This plate ties a robot's sprung wheels to the frame above, and carries its motor drivers. Positions are x across, y rearward from the robot's axis, in mm.

- Pillars, 16 across, M8. Below: (±115, -140), (±115, 105). Above: (±115, -230), (±115, 105); the front ones press down with up to 320 N each.
- Four guide rods from below, with 7.9 spigots 3.5 long and M5 threads: (±136, -175), (±136, -299). They must stay parallel. Round each, a coil spring 20 across pushes up on the plate with 24 N, and a stop sleeve 14 across strikes it at full travel.
- Two rubber springs below, M8 studs: (±136, -252). Each pushes up with 160 N, and 550 at full travel.
- Two drivers on top, 75 x 110, M4: (±62, 6), (±62, -116). A rail, M4: (±87, 75).
- Cable bundles in 32 mm grommets: (0, -110), (±70, -145).

The robot's skirt is lowered over it through a hole of 338 radius, widened to 366 between 15° and 40° either side of the front. 200 a year.

Everything sits on one flat plane, so this is a laser-cut plate of 6061-T6. The four rod seats are reamed to 8 mm in a jig, because a laser edge would not keep the rods parallel.

It is 4 mm thick. The 3.5 mm spigots then end 0.5 below the top face, so a washer clamps the plate and not the spigot. The M4 threads get over five turns.

The outline is two joined rectangles: 266 x 371 round the pillars, and 308 x 160 round the rods in front. The wide part's corners pass through the widened part of the skirt's hole.

Each rubber spring stands only 30 mm from an upper pillar (21 across, 22 along), so its push and the pillar's load meet over a short way and bend the plate little. Windows of 59 x 90 under the drivers and 150 x 110 in front take out weight where nothing is fixed. Corners are rounded by 10 to 12 mm.

The model, in build123d:

```python
"""Middle deck."""

from build123d import *

SIDES = (1, -1)  # the robot's left, then its right
CLEAR = {3: 3.4, 4: 4.5, 5: 5.5, 6: 6.6, 8: 9}  # ISO 273 clearance holes
AXLE_Y = -252
WHEEL_W = 32
TRACK = 360
HUB_BOSS_L = 3
COLLAR_L = 5
GEARHEAD_OFFSET = 15
GEARHEAD_X = TRACK / 2 - WHEEL_W / 2 - HUB_BOSS_L - COLLAR_L
MOTOR_Y = AXLE_Y + GEARHEAD_OFFSET
CARRIER_T = 4
CARRIER_X = GEARHEAD_X + CARRIER_T
ROD_X = 24
ROD_Y = 62
ROD_SEAT = 8
RODS = [(s * (CARRIER_X - ROD_X), MOTOR_Y + t * ROD_Y) for s in SIDES for t in SIDES]
MOUNTS = [(s * (CARRIER_X - ROD_X), AXLE_Y) for s in SIDES]
PILLAR_X, PILLAR_Y, LOWER_PILLAR_Y = 115, (-230, 105), -140  # the upper front pillars stand beside the rubber springs, the lower ones behind the motors
PILLARS, LOWER_PILLARS = ([(s * PILLAR_X, y) for y in (front, PILLAR_Y[1]) for s in SIDES] for front in (PILLAR_Y[0], LOWER_PILLAR_Y))
TOWER_Y, TOWER_L = sum(PILLAR_Y) / 2, PILLAR_Y[1] - PILLAR_Y[0]
DECK_T = 4
DECK_MARGIN = 18
MAST = (30, 80)
MAST_Y = -10
MAST_BACK = MAST_Y + MAST[1] / 2
GROMMET_HOLE = 32
LOOM_AT = (0, -110)
MOTOR_LOOM_AT = (70, -145)
MOTOR_LOOMS = [(s * MOTOR_LOOM_AT[0], MOTOR_LOOM_AT[1]) for s in SIDES]
EAR = 12
DRIVER, DRIVERS = (75, 110, 33), [(s * 62, -55) for s in SIDES]
RAIL_Y = 75
RAIL_SCREW_X = 87
BOARD = (156, 86)
BOARD_Y = -192
DRIVER_SCREWS = [(x, y + s * (DRIVER[1] + EAR) / 2) for x, y in DRIVERS for s in SIDES]
RAIL_SCREWS = [(s * RAIL_SCREW_X, RAIL_Y) for s in SIDES]
DECK_TAPS = {4: DRIVER_SCREWS + RAIL_SCREWS}
DECK_GROMMETS = [LOOM_AT, *MOTOR_LOOMS]


def deck_outline(middle):
    with BuildSketch() as outline:
        with Locations((0, TOWER_Y)):
            Rectangle(2 * (PILLAR_X + DECK_MARGIN), TOWER_L + 2 * DECK_MARGIN)
        if middle:
            with Locations((0, MOTOR_Y)):
                Rectangle(2 * (RODS[0][0] + DECK_MARGIN), 2 * (ROD_Y + DECK_MARGIN))
        else:
            with Locations((0, MAST_BACK)):
                Rectangle(2 * (PILLAR_X - DECK_MARGIN), TOWER_L, align=(Align.CENTER, Align.MIN), mode=Mode.SUBTRACT)
        fillet(vertices(), 10 if middle else 12)
        if middle:
            with Locations(*DRIVERS):
                RectangleRounded(DRIVER[0] - 16, DRIVER[1] - 20, 12, mode=Mode.SUBTRACT)
            with Locations((0, MOTOR_Y)):
                RectangleRounded(150, 110, 12, mode=Mode.SUBTRACT)
        else:
            for y, depth in ((BOARD_Y, BOARD[1] - 26), (MAST_Y - 10, MAST[1] - 20)):
                with Locations((0, y)):
                    RectangleRounded(BOARD[0] - 26, depth, 12, mode=Mode.SUBTRACT)
        for d, points in ((CLEAR[8], PILLARS + (LOWER_PILLARS[:2] + MOUNTS) * middle), (GROMMET_HOLE, DECK_GROMMETS if middle else [LOOM_AT])):
            with Locations(*points):
                Circle(d / 2, mode=Mode.SUBTRACT)
    return outline.sketch


outline = deck_outline(True)
thickness = DECK_T
drilled = {**DECK_TAPS, ROD_SEAT: RODS}

with BuildPart() as part:
    extrude(outline, amount=thickness)
    for d, points in drilled.items():
        with Locations(*points):
            Hole(d / 2)

result = part.part
```
